Crews must be able to crane a cooler off our transformer. Give the cooler one lifting point on its upper header, a level pipe of 88.9 mm outside diameter with a 4 mm wall.

Measure from the pipe's axis. The lifting point belongs 533 mm along the pipe from the cooler's sealing face, almost straight above the centre of mass. The cooler's panels hang from the pipe at 45 mm spacing and rise no higher than its axis, so the pipe's upper half is free, and so is the space over it. A shackle has to pass through and swing clear of the pipe.

If nobody has drained it, the cooler weighs about 350 kg by estimate, which pulls straight up with 3.4 kN. It stays outdoors for the transformer's whole life. Yearly need: 1,200, six for each transformer.

One lifting point carries the whole cooler, so I want a simple plate with a long weld. I cut it by laser from 10 mm S235, which welds to the pipe.

The plate stands across the pipe, and its foot is cut out to the pipe's own radius, 44.45. At 66 mm wide it sits on an arc of 74 mm and can be welded along both faces. That spreads the pull round the 4 mm pipe wall, where a flat foot would touch only at the crown. The foot's tips end about 30 mm above the axis, clear of the panels.

The 32 mm hole lies 92 above the axis, so 31 mm stays free between its edge and the pipe for the shackle. The top is rounded about the hole's centre, which leaves 17 mm of metal at the sides and above.

The weakest section is beside the hole: 3,400 / ((66 - 32) × 10) = 10 MPa. That leaves plenty for a jerk of the crane.

The part in build123d (millimetres):

```python
"""Radiator eye. It sits on the upper header, whose axis is the origin."""

from build123d import *

HEADER_D = 88.9
EYE_W = 66
EYE_H = 92
EYE_T = 10
EYE_HOLE = 32


def flat(outline, t, holes=()):
    """An outline with holes (x, y, d), t thick from z = 0."""
    with BuildPart() as part:
        with BuildSketch():
            add(outline)
            for size in sorted({d for _, _, d in holes}):
                with Locations(*[(x, y) for x, y, d in holes if d == size]):
                    Circle(size / 2, mode=Mode.SUBTRACT)
        extrude(amount=t, dir=(0, 0, 1))
    return part.part


with BuildSketch() as outline:
    Rectangle(EYE_W, EYE_H, align=(Align.CENTER, Align.MIN))
    with Locations((0, EYE_H)):
        Circle(EYE_W / 2)
    Circle(HEADER_D / 2, mode=Mode.SUBTRACT)

result = flat(outline.sketch, EYE_T, [(0, EYE_H, EYE_HOLE)])
```
